A benchtop wafer rinser takes its water and nitrogen, and sends out its drains, through one plate low on its back. 120 plates are needed a year.

Positions are x from the cabinet's middle and height above the bench, in mm.
- Fixing: M5 threads in two frame posts at (±180, 68) and (±180, 118).
- Room: heights 55 to 133, between side panels at x = ±190.
- Two tube unions with M20 necks at (72, 100) and (−114, 100). Their threads are 10 long, and each nut takes 6.
- M12 union at (140, 100), M16 hose connector at (150, 72), M4 earth stud at (−150, 115).
- A drain pipe of 31.75 passes at (−10.5, 72). It belongs to a unit on rubber mounts and must sway without touching.
- The plate should come off with the drain hose still connected.
- Splashes of deionized water; pulls on hoses.

The plate has to hold five fittings, clear a swaying pipe and stay free of rust, so it is flat 304 sheet, laser cut and passivated. At 2 mm it leaves 8 of the unions' 10 mm of thread, enough for a 6 mm nut.

It measures 378 × 76, which leaves 1 mm to each neighbour. The fixing holes are 6 mm for M5 screws, so the plate can shift to suit a welded frame. The fittings' holes are 0.4 to 0.5 mm over their threads: 20.5, 16.4, 12.4 and 4.5.

The drain gets a notch 40 wide with a round top, centred on the pipe. That leaves 4.1 mm round the pipe for sway. The notch runs out through the lower edge, so once unscrewed the plate can be drawn back and lifted off over the pipe.

CAD program (build123d, mm):

```python
"""Utility plate, drawn lying flat: x is the brief's x, y the height above the bench, and z = 0 the face against the frame posts."""

from math import radians, tan
from build123d import *

CLEAR = {3: 3.4, 4: 4.5, 5: 5.5, 6: 6.6, 8: 9}
WIDE_HOLE = 6
WIDTH = 400
DEPTH = 660
SKIN = 10
PLINTH_TOP = 55
TILT = 10
INNER = WIDTH / 2 - SKIN
BACK = DEPTH - SKIN
AXIS_X, AXIS_UP = -10.5, 247
SLOPE = Location((0, 0, PLINTH_TOP), (90 - TILT, 0, 0))
BOWL = SLOPE * Pos(AXIS_X, AXIS_UP)
TUBE = 20
SHEET = 2
RAIL_X = INNER - TUBE / 2
UTILITY_SCREW_Z = (68, 118)
UTILITY_TOP, UTILITY_EARTH, INLET_Z, INLET_HOLE, DRAIN_HOLE = 132, (-150, 115), 100, 20.5, 40
REAR_PLATE_Z = -322
REAR_PLATE_T = 8
MOUNT_Z = REAR_PLATE_Z - REAR_PLATE_T
DRAIN_V = -166
DRAIN_FALL = 1
OVERFLOW_AT = (150, 72)
OVERFLOW_THREAD = 16
VALVES = ["dry valve", "bowl purge valve", "manifold purge valve", "water valve"]
VALVE_PITCH = 55
VALVE_FIRST = -88
VALVE_X = [VALVE_FIRST + k * VALVE_PITCH for k in range(len(VALVES))]
VALVE_PORT = 5
WATER_X = VALVE_X[3] - VALVE_PORT  # the water valve's inlet
FILTER_X = -114
BYPASS_AT = (140, INLET_Z)
BYPASS_THREAD = 12
UP = (0, 0, 1)
DOWN = (0, 0, -1)
STANDING = (Align.CENTER, Align.CENTER, Align.MIN)


def at(point, way=UP):
    """A place at point whose z runs along way."""
    return Plane(origin=point, z_dir=way).location


def spot(frame, *point):
    """A point of frame in the product's coordinates."""
    return (frame * Pos(*point)).position


def both_sides(*points):
    return [(side * u, v) for u, v in points for side in (-1, 1)]


def level(points, z=0):
    return [(u, v, z) for u, v in points]


def block(xs, ys, zs, mode=Mode.ADD):
    with Locations((min(xs), min(ys), min(zs))):
        Box(*(abs(b - a) for a, b in (xs, ys, zs)), align=Align.MIN, mode=mode)


def drill(points, way, d, depth):
    with Locations(*[at(p, way) for p in points]):
        Cylinder(d / 2, depth, align=STANDING, mode=Mode.SUBTRACT)


DRAIN = at(spot(BOWL, 0, DRAIN_V, MOUNT_Z)) * Rot(-90 - DRAIN_FALL, 0, 0)
DRAIN_OUT_Z = DRAIN.position.Z - (BACK - DRAIN.position.Y) * tan(radians(DRAIN_FALL))
UTILITY_SCREWS = both_sides(*[(RAIL_X, z) for z in UTILITY_SCREW_Z])
INLETS = [(WATER_X, INLET_Z), (FILTER_X, INLET_Z)]

with BuildPart() as piece:
    block((1 - INNER, INNER - 1), (PLINTH_TOP + 1, UTILITY_TOP), (-SHEET, 0))
    drill(level(UTILITY_SCREWS), DOWN, WIDE_HOLE, SHEET)
    drill(level(INLETS), DOWN, INLET_HOLE, SHEET)
    drill(level([BYPASS_AT]), DOWN, BYPASS_THREAD + 0.4, SHEET)
    drill(level([OVERFLOW_AT]), DOWN, OVERFLOW_THREAD + 0.4, SHEET)
    drill(level([UTILITY_EARTH]), DOWN, CLEAR[4], SHEET)
    with BuildSketch():
        with Locations((AXIS_X, 0)):
            SlotCenterToCenter(2 * DRAIN_OUT_Z, DRAIN_HOLE, rotation=90)
    extrude(amount=-SHEET, mode=Mode.SUBTRACT)

result = piece.part
```
